- Joins a laser cutting head to its guide block and drive belt.
- Datum: the lens axis; y back, z from the guide block's top face.
- Guide block: four M4 on 26 x 26, centred at y 43, from above. A cable bracket shares the front two screws.
- Head: one body below, one above, both 68 wide, the upper 44 deep. Four M4 screws on 58 x 26 about the lens axis pass from the upper into the lower.
- The beam comes down the axis through a 16 mm bore. A pointer's lead passes at x -29 in a 6 mm bush.
- Belt: 15 wide, runs along x at y 70, its back at z 5. Each end is clamped down by two M4 screws, 25 apart across the belt, at x -28 and 28.
- Belt pull up to 125 N; moving mass 0.9 kg.
- 300 a year.

Everything here meets in one plane, so a flat plate does it. The belt's level above the block fixes its thickness at 5 mm, and the belt lies straight on it without packing. The pull acts 27 mm behind the block's middle, a yaw of 3.4 Nm at most, and the plate takes that in its own plane, where it is stiffest.

It is 6061-T6, light and good for threads. The clamp screws find their M4 threads in the plate itself; the other screws pass through 4.5 mm holes.

The front is 68 wide like the head and ends flush with its upper body. Toward the belt the plate widens to 74, so that the belt clamps are backed over their full width. The beam's hole is 18, 1 mm clear of the bore all round, so the plate never trims the beam. Laser-cut outline, small holes drilled and tapped in a jig, tumbled and anodised.

The model, in FreeCAD:

```python
"""Carriage."""

import math
import FreeCAD as App
import Part
from FreeCAD import Vector

BLOCK_HOLES = 26
X_RAIL_BACK = 43
X_BELT_BACK = 70
CARRIAGE_T = 5
CLAMP = (18, 34, 6)
CLAMP_HOLES = 25
X_CLAMP_AT = 28
HEAD_W = 68
HEAD_HOLES = (58, 26)
BEAM_BORE = 16
POINTER_X = -29
POINTER_HOLE = 6.1
CLEAR = {3: 3.4, 4: 4.5, 5: 5.5, 6: 6.6, 8: 9}
Z = Vector(0, 0, 1)
SIDES = (1, -1)


def grid(a, b):
    """Four points on a rectangle about the origin."""
    return [(i * a / 2, j * b / 2) for i in SIDES for j in SIDES]


def tangents(before, corner, after, radius):
    """Where an arc of that radius leaves and joins the two lines at a corner, and its middle."""
    a, b = (before - corner).normalize(), (after - corner).normalize()
    half = a.getAngle(b) / 2
    return corner + a * (radius / math.tan(half)), corner + (a + b).normalize() * (radius / math.sin(half) - radius), corner + b * (radius / math.tan(half))


def outline(corners):
    """A closed sketch through corners (u, v), or (u, v, radius) where they are rounded."""
    points, edges, ends = [Vector(c[0], c[1], 0) for c in corners], [], []
    for k, corner in enumerate(corners):
        if corner[2:] and corner[2]:
            ends.append(tangents(points[k - 1], points[k], points[(k + 1) % len(points)], corner[2]))
        else:
            ends.append((points[k],))
    for a, b in zip(ends, ends[1:] + ends[:1]):
        if len(a) == 3:
            edges.append(Part.Arc(*a).toShape())
        if (a[-1] - b[0]).Length > 1e-6:
            edges.append(Part.LineSegment(a[-1], b[0]).toShape())
    return Part.Face(Part.Wire(edges))


def prism(corners, length):
    return outline(corners).extrude(Z * length)


def holes(points, way, d, depth):
    return [Part.makeCylinder(d / 2, depth, Vector(*p), way) for p in points]


a, b = HEAD_W / 2, X_CLAMP_AT + CLAMP[0] / 2
part = prism([(-a, -22, 3), (a, -22, 3), (a, 44), (b, 50), (b, 90, 3), (-b, 90, 3), (-b, 50), (-a, 44)], CARRIAGE_T)
cuts = holes([(0, 0, 0)], Z, BEAM_BORE + 2, CARRIAGE_T)
cuts += holes([(u, v, 0) for u, v in grid(*HEAD_HOLES)] + [(u, X_RAIL_BACK + v, 0) for u, v in grid(BLOCK_HOLES, BLOCK_HOLES)], Z, CLEAR[4], CARRIAGE_T)
cuts += holes([(POINTER_X, 0, 0)], Z, POINTER_HOLE, CARRIAGE_T)
cuts += holes([(u, X_BELT_BACK + v, 0) for u, v in grid(2 * X_CLAMP_AT, CLAMP_HOLES)], Z, 4, CARRIAGE_T)

result = part.cut(cuts)
Part.show(result)
```
